This part holds the motor of a robot joint. Datum: the casting's face, z = 0, with the gear on the + side.
- Casting: 90 bore; twelve M4 threads on a 102 circle from 15°, and a 3 dowel at 0°.
- Gear: 110 flange seated at z = 3, clamped by the same screws; two M2.5 threads on a 103.6 circle at 90° and 270° hold the drive together on the bench.
- Stator: 70 x 25, bonded in, with 5 of winding at each end.
- Rear bearing: 32 x 7. The front one sits in a 76 plate that enters to z = -2.
- Brake on the back: 62 diameter, three M3 on a 40 circle at 90°, 210° and 330°.
- The motor's plug, 12 wide, must come out past the brake.
- Brake, circuit board and encoders need 28 behind this part; another joint's drive crosses at z = -79.
- Peak gear torque: 200 N m.
- 600 a year.

Stator, bearing and pilot must share one axis, so this is a turned part. Aluminium 6061 also carries the motor's heat to the casting.

The flange is 3 mm thick and clamped between gear and casting. Peak torque asks 200 / 0.051 = 3.9 kN at the screw circle. Twelve M4 screws at about 3 kN each, with a friction of 0.15, hold 5.4 kN.

A pilot of 89.92 mm centres it in the casting. Behind that the can is 77 mm, which leaves 3.5 mm of wall round the stator's 70.06 seat. The stator stops on a shoulder. The bore behind is 67 mm, which clears the winding.

The back ends at z = -46, so brake, board and encoders end at z = -74, clear of the drive that crosses at z = -79. Its web takes the brake's M3 threads and the bearing, which rests on a 1 mm lip. A 14 mm notch at 60° lets the plug out through the wall. The two M2.5 holes are countersunk, so the heads stay below the casting's face. It is anodised, with the fits masked.

The model, in OpenSCAD:

```openscad
// Large motor housing.

$fn = 96;

SLIP = 0.04;
PILOT_PLAY = 0.08;
BOND = 0.06;
LEAD = 0.5;  // lead-in chamfer
SCREW_CLEAR = 4.5;  // M4
TIE_CLEAR = 2.9;  // M2.5
DOWEL_D = 3;
// motor housing's flange and pilot; bearing plate's spigot each way
FLANGE_T = 3;
PILOT_L = 5;
PLATE_SUNK = 2;
BEARING_OD = 32;
BEARING_W = 7;
RING_N = 12;
TIE_SINK = 5.8;
BRAKE_PCD = 40;
BRAKE_TAP = 3;
LEAD_WAY = 14;
LEAD_WAY_R = 4;
MOTOR_LEAD_ANGLE = 60;

ring_d = 110;
ring_pcd = 102;
pilot_d = 90;
plate_d = 76;
can_d = 77;
stator_d = 70;
stator_bore = 51;
stack = 25;
winding = 5;

// levels along the axis
stack_top = -PLATE_SUNK - 1 - winding;
stack_end = stack_top - stack;
floor_z = stack_end - winding - 1;
back = floor_z - BEARING_W;

BEARING_BORE = BEARING_OD + SLIP / 2;
LEAD_WAY_DEPTH = BEARING_W + 0.5;
seat = stator_d + BOND;
eps = 0.01;

// Places children on a pitch circle.
module circle_of(pcd, count, start = 0) {
    for (k = [0 : count - 1])
        rotate([0, 0, start + 360 * k / count])
            translate([pcd / 2, 0, 0])
                children();
}

function toward(p, q, d) = p + d * (q - p) / norm(q - p);

// (radius, z) corners of a turned profile that is given as (diameter, z) or (diameter, z, chamfer).
function chamfered(profile) =
    let (n = len(profile), points = [for (p = profile) [p[0] / 2, p[1]]])
    [for (k = [0 : n - 1])
        let (p = points[k], edge = len(profile[k]) > 2 ? profile[k][2] : 0)
        each (edge > 0
            ? [toward(p, points[(k + n - 1) % n], edge), toward(p, points[(k + 1) % n], edge)]
            : [p])];

motor_housing_profile = [
    [plate_d, FLANGE_T, LEAD],
    [ring_d, FLANGE_T, 0.3],
    [ring_d, 0],
    [pilot_d - PILOT_PLAY, 0],
    [pilot_d - PILOT_PLAY, -PILOT_L, LEAD],
    [can_d, -PILOT_L],
    [can_d, back, LEAD],
    [BEARING_OD - 3, back],
    [BEARING_OD - 3, back + 1],
    [BEARING_BORE, back + 1],
    [BEARING_BORE, floor_z, LEAD],
    [stator_d - 3, floor_z],
    [stator_d - 3, stack_end],
    [seat, stack_end],
    [seat, -PLATE_SUNK, LEAD],
    [plate_d, -PLATE_SUNK]
];

// A through hole from z = 0 up to h.
module drill(d, h) {
    translate([0, 0, -eps])
        cylinder(d = d, h = h + 2 * eps);
}

module ring_clearance() {
    circle_of(ring_pcd, RING_N, 15) drill(SCREW_CLEAR, FLANGE_T);
    circle_of(ring_pcd, 1) drill(DOWEL_D, FLANGE_T);
}

module brake_screw_holes() {
    translate([0, 0, back])
        circle_of(BRAKE_PCD, 3, 90) drill(BRAKE_TAP, BEARING_W);
}

// Each with a 90 degree countersink from below.
module housing_ties() {
    circle_of(ring_d - TIE_SINK - 0.6, 2, 90) {
        drill(TIE_CLEAR, FLANGE_T);
        translate([0, 0, -eps])
            cylinder(r1 = TIE_SINK / 2 + eps, r2 = 0, h = TIE_SINK / 2 + eps);
    }
}

// From under the winding out through the housing's wall.
module lead_way() {
    length = (can_d - stator_bore) / 2 + LEAD_WAY_R;
    translate([0, 0, back - eps])
        rotate([0, 0, MOTOR_LEAD_ANGLE])
            linear_extrude(LEAD_WAY_DEPTH + eps)
                translate([stator_bore / 2, -LEAD_WAY / 2])
                    offset(r = LEAD_WAY_R) offset(delta = -LEAD_WAY_R)
                        square([length, LEAD_WAY]);
}

difference() {
    rotate_extrude($fn = 360)
        polygon(chamfered(motor_housing_profile));
    ring_clearance();
    brake_screw_holes();
    housing_ties();
    lead_way();
}
```
